Along a cleaning robot, frames are needed at intervals to join its two beams and hold up the hood above a long brush. X is measured from the centre, Z from the solar modules' frames; all screws lie in one cross plane.

- Beams: 40 mm square, centred at X ±152, underside at Z 124. M6 threaded inserts point down at their centres, with heads 1.5 mm thick.
- Hood inside: top at Z 200.8, sides at X ±228.8, joined by slopes that run from X ±144 at the top to Z 107 at the sides. M5 screws come in from the sides at Z 75 and need threads.
- Brush: 180 mm in diameter, centre at Z 80, can be set up to 12 mm lower. It must drop out downward with this part in place.
- Load: up to about 80 N of hood and equipment from above.
- Outdoor dust and damp.
- 1800 a year.

At 1800 a year, a flat laser blank with folded flanges gives all the seats in one piece without tooling. I choose 2 mm 5052, which folds well and needs no paint.

The web arches over the brush at a radius of 98 mm, 8 mm clear at the upper setting and 5 mm at the lowest. Its legs end at Z 50, where the mouth is still 187 mm wide, so the 180 mm brush drops through. The web is thinnest over the crown, 18.8 mm deep. With 80 N in the middle of a 304 mm span it bears 6.1 N m, or about 52 MPa without counting the flange.

Five flanges, each 26 mm deep, do the joining: one under the hood's top, two under the beams and two at the sides. Their holes all lie 14 mm from the web's back, in the common screw plane. The side tabs take press-in M5 nuts. The upper part passes between the beams with 1 mm on each side.

The part in CadQuery (millimetres):

```python
"""Rib. It arches over the brush, hangs under the beams, and carries the hood on three flanges.

Here Y is the height above the module frames (the brief's Z), and Z runs along the robot from the web's back.
"""

import math

import cadquery as cq

HOOD_W = 460
HOOD_H = 202
HOOD_T = 1.2
HOOD_UNDER = HOOD_H - HOOD_T
SIDE_SCREW_Z = 75
BEAM = 40
BEAM_X = 152
BEAM_Z = 144
BEAM_UNDER = BEAM_Z - BEAM / 2
BEAM_SIDE = BEAM_X - BEAM / 2
RIVET_NUT_HEAD = 1.5
BEAM_SEAT = BEAM_UNDER - RIVET_NUT_HEAD
RIB_T, RIB_FLANGE, RIB_SCREW, RIB_FOOT, RIB_ARCH, RIB_TAB = 2, 26, 14, 50, 98, 32
BRUSH_Z = 80
CLEAR = {3: 3.2, 4: 4.5, 5: 5.5, 6: 6.6, 8: 9}  # clearance holes
CLINCH_HOLE = 6.4
SIDES = (-1, 1)


def both_sides(half):
    """One half of an outline, completed by its mirror image."""
    return [*half, *[(-x, y) for x, y in reversed(half)]]


def flange(middle, out, fold, width, t, leg):
    """A square bend of inner radius t and its straight leg. It starts at an edge of the sheet's inner face, runs on toward out and turns toward fold."""
    root = cq.Plane(origin=middle, xDir=out, normal=cq.Vector(out).cross(cq.Vector(fold)))
    c = math.sqrt(0.5)
    return (
        cq.Workplane(root)
        .moveTo(0, -t)
        .threePointArc((2 * t * c, t - 2 * t * c), (2 * t, t))
        .lineTo(2 * t, t + leg)
        .lineTo(t, t + leg)
        .lineTo(t, t)
        .threePointArc((t * c, t - t * c), (0, 0))
        .close()
        .extrude(width / 2, both=True)
    )


bend = 2 * RIB_T
side, top, seat, neck = HOOD_W / 2 - HOOD_T - bend, HOOD_UNDER - bend, BEAM_SEAT - bend, BEAM_SIDE - 1

rib = (
    cq.Workplane("XY")
    .polyline(both_sides([(side, RIB_FOOT), (side, seat - 20), (side - 20, seat), (neck, seat), (neck, top)]))
    .close()
    .extrude(RIB_T)
    .cut(cq.Workplane("XY").center(0, BRUSH_Z).circle(RIB_ARCH).extrude(RIB_T))
)
rib = rib.union(flange((0, top, RIB_T), (0, 1, 0), (0, 0, 1), 2 * neck, RIB_T, RIB_FLANGE - bend))
for s in SIDES:
    rib = rib.union(flange((s * BEAM_X, seat, RIB_T), (0, 1, 0), (0, 0, 1), RIB_TAB, RIB_T, RIB_FLANGE - bend))
    rib = rib.union(flange((s * side, SIDE_SCREW_Z, RIB_T), (s, 0, 0), (0, 0, 1), RIB_TAB, RIB_T, RIB_FLANGE - bend))

rib = rib.cut(
    cq.Workplane("YZ").center(SIDE_SCREW_Z, RIB_SCREW).circle(CLINCH_HOLE / 2).extrude(HOOD_W / 2, both=True)
)
rib = rib.cut(
    cq.Workplane("XZ")
    .pushPoints([(s * BEAM_X, RIB_SCREW) for s in SIDES])
    .circle(CLEAR[6] / 2)
    .extrude(-HOOD_H)
)

result = rib
```
